- What it does: closes the bottom of a flat battery bay on a wheel carrier, and gives a removable panel and a wheel cover something to screw to.
- Positions: u from the carrier's middle, heights from the rails, depth from the carrier plate's face.
- Carrier plate: 8 thick, reached from behind for screws.
- Panel frame: its back lies at depth 32. The panel's lower edge is at height 278 and wants backing.
- Wheel cover: M4 screws at height 266, u 0, ±97, ±120, ±250.
- Battery above from height 290; a motor drive below, up to 250.
- The uprights' inner faces are at u ±287.5. A cable loom 10 across runs down beside one of them, at u 271.
- Load: a half-kilogram cover and knocks by hand.
- 800 a year, indoors.

Plate and panel frame are 32 apart, and the space between drive and battery is 40 high. A solid 25 x 32 aluminium bar fills the depth and leaves 10 below and 5 above. It runs from height 260 to 285, so it backs the panel's edge by 7.

It needs no milling: it is sawn to length, then drilled and tapped in a jig. A folded channel would be lighter, but would need inserts for the threads.

The length is 516, not the full 575 between the uprights. That leaves 29.5 at each end, and the loom passes through one of these gaps.

Four M5 threads in the back, at ±60 and ±225, are 17 deep and take screws through the carrier plate. The seven M4 threads in front are 13 deep. They sit 6.5 below the bar's middle to meet the cover's holes. Front and back holes lie at different places along the bar.

The part in CadQuery (millimetres):

```python
"""Sill. x is u, y the height from the bar's middle, which lies 272.5 above the rails, and z the depth from the carrier plate's face."""

import cadquery as cq


def both(*values):
    return [s * v for v in values for s in (-1, 1)]


STILE_D = 32
SILL_H = 25
SILL_FOOT = 260
SILL_HALF = 258
SILL_BOLTS = both(60, 225)
SILL_Z = SILL_FOOT + SILL_H / 2
SILL_SCREW_Z = 266
SILL_SCREWS = [0, *both(97, 120, 250)]


bar = (
    cq.Workplane("XY")
    .box(2 * SILL_HALF, SILL_H, STILE_D, centered=(True, True, False))
    .faces("<Z")
    .workplane(origin=(0, 0, 0))
    .pushPoints([(u, 0) for u in SILL_BOLTS])
    .hole(5, 17)
    .faces(">Z")
    .workplane(origin=(0, 0, STILE_D))
    .pushPoints([(u, SILL_SCREW_Z - SILL_Z) for u in SILL_SCREWS])
    .hole(4, 13)
)

result = bar
```
